We need the fixed half of a door hinge for a wall cabinet, 2,400 a year, indoors. Measure everything from the pin's axis, which is vertical.

The cabinet's front face lies 30 mm behind the axis and its side 34 mm to the left. The corner between them is bent to an outside radius of 3 mm. Two M6 bolts come through that face from inside, 22 left of the axis and 13 above and below the hinge's middle. They reach 11.5 mm past it.

The moving leaf has a knuckle of 12 diameter, 40 long. Its plate's outer face lies 2 mm in front of the axis with the door shut. The steel pin is 6 × 60, with a grooved end that grips over 8 mm.

The shut door's edge reaches 14 left of the axis, and its outer face is 6 behind it. The door weighs 25 kg, opens 165° and must stop there. Allow for 100 N on its free edge, 728 mm from the pin, shared by four hinges.

The fork has to reach over the door's edge, hold the pin at both ends and act as the stop. One constant section does all three, so I extrude it in 6061-T6, saw it to 64 mm and anodise it.

The foot is 18 wide and ends 2 mm short of the door's edge. The underside of the arm lies 5.5 behind the axis, which clears the door's face by 0.5. A 40.5 mm gap takes the leaf and leaves two eyes 11.75 long, with 2.5 mm of metal round the pin.

The top slopes at 15° and passes 2 mm from the axis, so the leaf lies flat on it at 165°. At the stop, 100 N × 0.728 m / 4 is 18 N m a hinge. The foot's outer 3 mm hang over the cabinet's rounded corner, so it tips about a line 9 mm from the bolts, and that pulls each bolt with roughly 1 kN. The M6 threads are 14 deep.

The model, in CadQuery:

```python
"""Hinge fork. The fixed half. Its sloping top stops the leaf with the door open.

The origin is on the pin's axis, at the hinge's middle. On the wall y points up, and z, the top here, points out of the cabinet."""

from math import cos, radians, tan
import cadquery as cq

WIDTH = 762
FRONT = 460
PIVOT = (-347, 490)
DOOR_OPEN = 165
HINGE_PITCH, HINGE_BOLT_X = 26, 369
KNUCKLE_R, HINGE_PIN = 6, 6
LEAF_LONG = 40
LEAF_T = 8
FORK_LONG, FORK_FOOT, FORK_GAP, FORK_THREAD = 64, 18, (KNUCKLE_R + 2, LEAF_LONG + 0.5), 14

PITCH = {3: 0.5, 4: 0.7, 5: 0.8, 6: 1, 8: 1.25, 10: 1.5, 16: 2, 20: 2.5}


def tapped(plane, centres, d, deep):
    """The room of blind threads under a plane, with the core hole two pitches deeper."""
    threads = cq.Workplane(plane).pushPoints(centres).circle(d / 2).extrude(-deep)
    cores = cq.Workplane(plane).pushPoints(centres).circle((d - PITCH[d]) / 2).extrude(-deep - 2 * PITCH[d])
    return threads.union(cores)


left, foot = -WIDTH / 2 - PIVOT[0], FRONT - PIVOT[1]
stop = lambda x: -x * tan(radians(180 - DOOR_OPEN)) - (LEAF_T - KNUCKLE_R) / cos(radians(180 - DOOR_OPEN))
eye = KNUCKLE_R - 0.5

fork = (
    cq.Workplane("XZ")
    .polyline([(left, foot), (left + FORK_FOOT, foot), (left + FORK_FOOT, -eye), (0, -eye), (0, stop(0)), (left, stop(left))])
    .close()
    .extrude(FORK_LONG / 2, both=True)
    .edges(">Z")
    .fillet(2)
    .union(cq.Workplane("XZ").circle(eye).extrude(FORK_LONG / 2, both=True))
    .cut(cq.Workplane("XZ").circle(HINGE_PIN / 2).extrude(FORK_LONG / 2, both=True))
    .cut(cq.Workplane("XY").box(2 * FORK_GAP[0], FORK_GAP[1], 4 * KNUCKLE_R))
)

underside = cq.Plane(origin=(0, 0, foot), xDir=(0, 1, 0), normal=(0, 0, -1))
bolts = [(s * HINGE_PITCH / 2, -HINGE_BOLT_X - PIVOT[0]) for s in (-1, 1)]
fork = fork.cut(tapped(underside, bolts, 6, FORK_THREAD))

result = fork
```
